- The job: take current from the plus pip of the last AA cell in a robot's battery box up to the circuit board above.
- Heights are from the cell's axis. The board's underside is at 11.8 mm and its top at 13.4 mm, with a plated slot of 4.8 x 1.0 mm for this part. The slot runs along the box wall, centred on the cell and on the wall's face.
- The box wall has a guide slot 12.6 mm wide and 1.2 mm deep, open below and running up through the deck. Over its middle 7.4 mm the way up is at least 3 mm deep.
- Plastic lips stop the cell 2.4 mm from the wall. Pips are at least 1.0 mm high; a reversed cell's flat end must stay clear.
- A spring at the cell's far end pushes with 8.4 N. Current reaches 3.2 A.
- For repairs the board lifts off upward and this part leaves with it, still soldered.
- 4,000 a year, used indoors.

Since the part has to leave with the board, it may not grip the box. It slides in its guide and hangs from its soldered joint.

It is stamped from 0.4 mm DC01 steel and nickel plated, which solders well and resists tarnish. The plate is 12 x 11.5 mm in the 12.6 mm guide. A tab 3.6 mm wide rises to 14.2 mm above the cell's axis, so it stands 0.8 mm proud of the board for soldering. A 1.4 mm hole in the tab lies mostly within the board's thickness, where solder can key through it.

A drawn dome 1.3 mm high meets the pip. Its foot is 7.2 mm across, so it passes up through the deeper middle of the guide. It ends some 0.7 mm behind the lips, out of reach of a flat cell end.

Two lanced barbs take up the depth of the guide and keep the plate near the wall. They rise at only 25°, which makes the plate's sides 1.14 mm deep in a 1.2 mm slot: close, but free to slide.

CAD program (FreeCAD, mm):

```python
"""Plus contact. The origin is on the cell's axis, at the back of the plate; y is up and z points at the cell."""

import FreeCAD as App
import Part
from FreeCAD import Vector

CONTACT_T, CONTACT_H, CONTACT_R = 0.4, 11.5, 0.8
CONTACT_W = 12  # for one cell
DOME_D, DOME_H = 4.6, 1.3  # the shortest pip of IEC R6 reaches it past the lips, the flat end of a reversed cell doesn't
BARB_W, BARB_L, BARB_EDGE, BARB_Y = 0.9, 1.8, 1.3, -1.5
BARB_RISE = 25  # those of a single contact slide in their slot
SOLDER_TAB_W, SOLDER_TAB_END, SOLDER_TAB_HOLE = 3.6, 14.2, 1.4
SIDES = (-1, 1)


def contact_outline():
    """The flat blank. A single contact has a solder tab."""
    plate = Part.makeBox(CONTACT_W, CONTACT_H, CONTACT_T, Vector(-CONTACT_W / 2, -CONTACT_H / 2, 0))
    plate = plate.makeFillet(CONTACT_R, [e for e in plate.Edges if e.BoundBox.ZLength > CONTACT_T / 2])

    x, y = SOLDER_TAB_W / 2, CONTACT_H / 2
    a, b = Vector(-x, y, 0), Vector(x, y, 0)
    c, d = Vector(x, SOLDER_HOLE_Y, 0), Vector(-x, SOLDER_HOLE_Y, 0)
    tab = Part.Wire([
        Part.LineSegment(a, b).toShape(),
        Part.LineSegment(b, c).toShape(),
        Part.Arc(c, Vector(0, SOLDER_TAB_END, 0), d).toShape(),
        Part.LineSegment(d, a).toShape(),
    ])
    tab = Part.Face(tab).extrude(Vector(0, 0, CONTACT_T))
    hole = Part.makeCylinder(SOLDER_TAB_HOLE / 2, CONTACT_T, Vector(0, SOLDER_HOLE_Y, 0))
    return plate.fuse(tab).removeSplitter().cut(hole)


def barbs_at():
    return [(side * (CONTACT_W / 2 - BARB_EDGE), BARB_Y) for side in SIDES]


SOLDER_HOLE_Y = SOLDER_TAB_END - SOLDER_TAB_W / 2

contact = contact_outline()
dome = Part.makeCone(DOME_D / 2 + DOME_H, DOME_D / 2, DOME_H)
contact = contact.fuse(dome.translated(Vector(0, 0, CONTACT_T))).removeSplitter()
contact = contact.cut(dome).removeSplitter()

# lanced barbs, which face the lips of the box and keep the plate near its wall, with play to slide
for x, y in barbs_at():
    slot = Part.makeBox(BARB_W, BARB_L, CONTACT_T, Vector(x - BARB_W / 2, y - BARB_L / 2, 0))
    barb = Part.makeBox(BARB_W, BARB_L + 0.1, CONTACT_T, Vector(-BARB_W / 2, -BARB_L, -CONTACT_T / 2))
    place = App.Placement(Vector(x, y + BARB_L / 2, CONTACT_T / 2), App.Rotation(Vector(1, 0, 0), -BARB_RISE))
    contact = contact.cut(slot).fuse(barb.transformed(place.toMatrix())).removeSplitter()

result = contact
Part.show(result)
```
